One small fitting does two jobs on a camping stool's leg. Low down it anchors the carrying strap; at the top it is the buckle through which a closing band passes and turns back. Two per stool make 100,000 a year.

- Datum: the axis of the 4 mm blind rivet that holds it, and the face toward the leg.
- The rivet's flange is 12 mm across and must lie flat.
- The leg is a tube of 19.05 mm diameter. At the top, four layers of cloth and webbing, 4 mm in all, lie between tube and fitting.
- Strap and band are both 20 mm wide and 1 mm thick, and run through the fitting and back.
- The load is a 100 N snatch, away from the rivet along the leg.
- The rivet's grip allows 4 mm of fitting. The fitting stays outdoors in all weathers.

A flat lug takes the rivet, and a ring beyond it takes the webbing. The lug is 4 mm thick, as the grip allows, with a 4.1 mm hole. It widens from about 13 mm at its rounded tail to 26 mm at the ring, so the pull spreads into both sides.

The ring's opening is 22 × 5 mm, which passes 20 mm webbing twice. The ring starts 7 mm from the rivet's axis and so clears the 6 mm radius of the flange. It sits 2 mm higher than the lug's face, which leaves room for webbing to pass beneath it.

The ring's bars are 4 mm square with 1.2 mm rounded edges. With 100 N spread over the 22 mm span, the outer bar sees about 31 MPa. PA6-GF30 carries that when moist and needs no coating. The tool parts at the lug's top, which is also the ring's middle, so two plain halves make it.

CAD program (CadQuery, mm):

```python
"""Strap eye."""

import cadquery as cq

DRAFT = 1
RIVET_HOLE = 4.1
WEB_W = 20
BAR, BAR_EDGE, WEB_SLOT, WEB_SLOT_R = 4, 1.2, WEB_W + 2, 1.5  # for standard 20 mm webbing
EYE_GAP, EYE_NECK = 5, 9
LUG_W, LUG_L, LUG_T, LUG_TAIL, LUG_SLANT, LUG_R = 26, 18, 4, 7.3, 70, 6

eye_plane = cq.Plane(origin=(EYE_NECK + (EYE_GAP + BAR) / 2, 0, LUG_T))
slot = (
    cq.Workplane(eye_plane)
    .box(EYE_GAP, WEB_SLOT, BAR)
    .edges("|Z")
    .fillet(WEB_SLOT_R)
)
eye = (
    cq.Workplane(eye_plane)
    .box(EYE_GAP + 2 * BAR, WEB_SLOT + 2 * BAR, BAR)
    .edges("|Z")
    .fillet(WEB_SLOT_R + BAR)
    .cut(slot)
    .faces("|Z")
    .edges()
    .fillet(BAR_EDGE)
)

# drawn on the top face, with local y along the strap
lug_profile = (
    cq.Sketch()
    .trapezoid(LUG_W, LUG_L, LUG_SLANT, angle=180)
    .vertices("<Y")
    .fillet(LUG_R)
)
lug = (
    cq.Workplane("YX", origin=(LUG_L / 2 - LUG_TAIL, 0, LUG_T))
    .placeSketch(lug_profile)
    .extrude(LUG_T, taper=DRAFT)
)
rivet_hole = cq.Workplane("XY").circle(RIVET_HOLE / 2).extrude(LUG_T)

result = eye.union(lug).cut(rivet_hole)
```
